Closes one end of a rack in a 20 mm air cylinder. Datum: its pressure face; Z toward the rack.

- Bore: 20.025 mm. At full stroke it widens up to Z 1.6, and an open slot begins at Z 7.45. The seal must stay between them, the guide ring short of the slot.
- Rack's end at Z 11.5: recess 11.8 mm wide, 1.5 mm deep, M4 thread.
- Carries a 20 x 14 x 2.2 lip seal, a split 20 x 18 x 2 guide ring and a 12 x 8 x 3 urethane damper, 1 mm proud of the face.
- On every second piston, a 14 x 12 x 2 ring magnet lies against the rack's end.
- A 5 x 1.5 O-ring must stop air along the screw.
- Load: 220 N of air at 0.7 MPa; about 200 N on the damper, standing at the stop.
- 6,000 a year; dry air.

Everything must fit between the pressure face and the rack, 11.5 mm away. The seal comes first: its groove runs from 1.7 to 4.2 mm, with the lip behind the widened bore. The guide ring follows from 5.2 to 7.3 mm, just short of the slot. The head ends at 9.2 mm, and the 2.3 mm left takes the magnet round the spigot.

It is turned from 6061 bar and anodised. The ring does the guiding, so the head is only 19.6 mm across and the aluminium never touches the bore.

The damper sits in a recess with an 11.4 mm lip over a 12 mm undercut. The washer is pressed past the lip and swells behind it, with no glue. The M4 screw's head sits inside the damper's ring; its seat is 4.2 mm deep, which keeps it 0.2 mm behind the face. A shallow recess in the spigot's end squeezes the O-ring against the rack.

The part in FreeCAD (millimetres):

```python
"""Piston. The pressure face at z = 0, the spigot up."""

import FreeCAD as App
import Part
from FreeCAD import Vector

SEAT_D = 21
BREAK = 0.3  # lead-ins and broken edges
SPIGOT_D = 11.8
SPIGOT_PLAY = 0.04
PISTON_D, PISTON_HEAD, PISTON_L = 19.6, 9.2, 13
SEAL_AT, SEAL_GROOVE_W, SEAL_GROOVE_D = 1.7, 2.5, 14
WEAR_AT, WEAR_GROOVE_W, WEAR_GROOVE_D = 5.2, 2.1, 17.94  # leaves the ring 0.07 of play after both coats
DAMPER_D = 12
DAMPER_IN = 2
DAMPER_SEAT, DAMPER_UNDERCUT = 11.4, 1.1  # the washer is pressed past this lip and swells into the undercut
PISTON_HOLE = 4.3
PISTON_CBORE = 7.5
PISTON_SINK = 4.2
SCREW_RING_D = 7.9
SCREW_RING_DEPTH = 1.2


def lead_in(d):
    return Part.makeCone(d / 2 + BREAK, d / 2, BREAK)


def recess(d, depth):
    """A shallow, flat seat."""
    return Part.makeCylinder(d / 2, depth).fuse(lead_in(d))


def groove(at, width, d):
    """A groove round a piece on the Z axis, from z = at upward, down to diameter d."""
    base = Vector(0, 0, at)
    return Part.makeCylinder(SEAT_D / 2, width, base).cut(Part.makeCylinder(d / 2, width, base))


head = Part.makeCylinder(PISTON_D / 2, PISTON_HEAD)
head = head.makeChamfer(BREAK, [e for e in head.Edges if isinstance(e.Curve, Part.Circle)])

spigot = Part.makeCylinder((SPIGOT_D - SPIGOT_PLAY) / 2, PISTON_L)
spigot = spigot.makeChamfer(BREAK, [e for e in spigot.Edges if e.BoundBox.ZMin > PISTON_L - 0.01])

piston = head.fuse(spigot).removeSplitter()
for tool in (
    groove(SEAL_AT, SEAL_GROOVE_W, SEAL_GROOVE_D),
    groove(WEAR_AT, WEAR_GROOVE_W, WEAR_GROOVE_D),
    Part.makeCylinder(PISTON_HOLE / 2, PISTON_L + 2, Vector(0, 0, -1)),
    Part.makeCylinder(PISTON_CBORE / 2, PISTON_SINK),
    recess(DAMPER_SEAT, DAMPER_IN),
    Part.makeCylinder(DAMPER_D / 2, DAMPER_UNDERCUT, Vector(0, 0, DAMPER_IN - DAMPER_UNDERCUT)),
    Part.makeCylinder(SCREW_RING_D / 2, SCREW_RING_DEPTH, Vector(0, 0, PISTON_L - SCREW_RING_DEPTH)),
):
    piston = piston.cut(tool)

result = piston.removeSplitter()
Part.show(result)
```
